Behind the main spar of a drone's outer wing, a second web ties the skins together and holds the aileron's three hinges.

Datum: the web's inner end and the wing's chord plane. About 1,148 mm is free between root rib and winglet. The inside of the skins lies 12.9 mm above and 5.2 mm below the plane at the inner end, and 6.4 and 2.4 mm at the outer end, nearly straight between.

Each hinge block has a tenon, 12 mm wide, 3.5 mm high and 3 mm long, which the web has to hold. Their centres lie 462, 786 and 1,110 mm out, and 3.0, 2.5 and 2.0 mm above the plane. A stalled servo pulls the inner hinge fore and aft with about 50 N. The other wing is a mirror image. 50 a year.

A 3 mm plywood web, as thick as the tenon is long, gives the hinge blocks a joint that fills its mortise. Plywood also takes glue well on its edges, where the skins are bonded. Laser cutting follows the taper and leaves both faces flat, so one shape serves both wings when turned over.

The web is 1,147 mm long and tapers from 17.7 to about 8.4 mm high, which leaves about 0.2 mm for glue at each skin. Its height is taken at its rear face, where the wing is thinner, so its square edges do not hold the skins apart.

The mortises are 12.2 × 3.7 mm, with 0.1 mm for glue all round. The outer one is critical: the web is only 8.7 mm high there, and about 2.4 mm of wood remains below it. At the inner hinge, 50 N on some 93 mm² of glued tenon is 0.5 MPa.

The part in FreeCAD (millimetres):

```python
"""Rear web."""

import math
import FreeCAD as App
import Part
from FreeCAD import Vector

SIDES = (1, -1)  # port, starboard
BOND = 0.1  # glue line round a hinge block's tenon
SEAM = 0.3  # between two shells
ROOT_CHORD, TIP_CHORD, JOINT_X, TIP_X = 245, 115, 452, 1620
THICKNESS, UPPER_SHARE, TRAILING_EDGE = 0.135, 0.7, 1.2  # of the chord; of the thickness; mm
SKIN = 1.08
SKIN_BOND = 0.19
SPIGOT = 16  # winglet in the skins
RIB_T = 8
WEB_T = 3
HINGE_SHARE, AILERON_X, AILERON_L = 0.74, 900, 692
COVE = 7.2
HINGE_W = 12
HINGE_XS = (16, (AILERON_L - HINGE_W) / 2, AILERON_L - HINGE_W - 16)
TENON = (-1.5, 2)


def swell(s):
    """Half thickness of a NACA four-digit section of thickness 1, at the share s of its chord."""
    return 5 * (0.2969 * math.sqrt(s) - 0.126 * s - 0.3516 * s ** 2 + 0.2843 * s ** 3 - 0.1036 * s ** 4)


def foil_height(chord, thickness, s):
    return thickness * swell(s) + TRAILING_EDGE / 2 * s


def wing_chord(x):
    return ROOT_CHORD + (TIP_CHORD - ROOT_CHORD) * (x - JOINT_X) / (TIP_X - JOINT_X)


def wing_depth(chord, side):
    return 2 * THICKNESS * chord * (UPPER_SHARE if side > 0 else 1 - UPPER_SHARE)


def wing_z(chord, y, side, inset=0.0):
    """Height of the wing's upper or lower side at y behind the leading edge."""
    height = lambda v: foil_height(chord, wing_depth(chord, side), v / chord)
    return side * (height(y) - inset * math.hypot(1, (height(y) - height(y - 0.01)) / 0.01))


def hinge_point(x):
    chord = wing_chord(x)
    y = HINGE_SHARE * chord
    return Vector(x, y, (wing_z(chord, y, 1) + wing_z(chord, y, -1)) / 2)


HINGE_WAY = (hinge_point(TIP_X) - hinge_point(AILERON_X)).normalize()
HINGE_UP = HINGE_WAY.cross(Vector(0, 1, 0)).normalize()
AILERON_AXES = App.Placement(hinge_point(AILERON_X), App.Rotation(HINGE_WAY, HINGE_UP.cross(HINGE_WAY), HINGE_UP, "XZY"))
SWEEP = math.degrees(math.atan2(HINGE_WAY.y, HINGE_WAY.x))


def rear_web_y(x, behind):
    """Where a line that runs so far behind the aileron's hinge crosses the rib at x."""
    return hinge_point(x).y + behind / HINGE_WAY.x


PANEL_X = JOINT_X + SEAM
WEB_START, WEB_END = PANEL_X + RIB_T + 0.1, TIP_X - SPIGOT - SEAM
REAR_WEB = App.Placement(
    Vector(WEB_START, rear_web_y(WEB_START, -COVE), 0),
    App.Rotation(Vector(0, 0, 1), SWEEP) * App.Rotation(Vector(1, 0, 0), 90),
) * App.Placement(Vector(0.3, 0, 0), App.Rotation())


def web_sketch(ys, stretch=1.0):
    """A spar web from the root rib to the winglet, between the skins; ys gives the y of its two faces at each x."""
    xs = [WEB_START + (WEB_END - WEB_START) * k / 6 for k in range(7)]
    edges = [[Vector((x - WEB_START) * stretch, side * min(side * wing_z(wing_chord(x), y, side, SKIN + SKIN_BOND) for y in ys(x)), 0) for x in xs] for side in SIDES]
    curves = []
    for points in edges:
        curve = Part.BSplineCurve()
        curve.interpolate(points)
        curves.append(curve.toShape())
    start, end = [Part.makeLine(edges[0][k], edges[1][k]) for k in (0, -1)]
    return Part.Face(Part.Wire([curves[0], end, curves[1], start]))


web = web_sketch(lambda x: (rear_web_y(x, -COVE - WEB_T), rear_web_y(x, -COVE)), 1 / HINGE_WAY.x)
result = web.extrude(Vector(0, 0, WEB_T))

length, height = HINGE_W + 2 * BOND, TENON[1] - TENON[0] + 2 * BOND
for x in HINGE_XS:  # mortises for the hinge blocks
    at = REAR_WEB.inverse().multVec(AILERON_AXES.multVec(Vector(x + HINGE_W / 2, -COVE, sum(TENON) / 2)))
    result = result.cut(Part.makeBox(length, height, WEB_T, Vector(at.x - length / 2, at.y - height / 2, 0)))

Part.show(result)
```
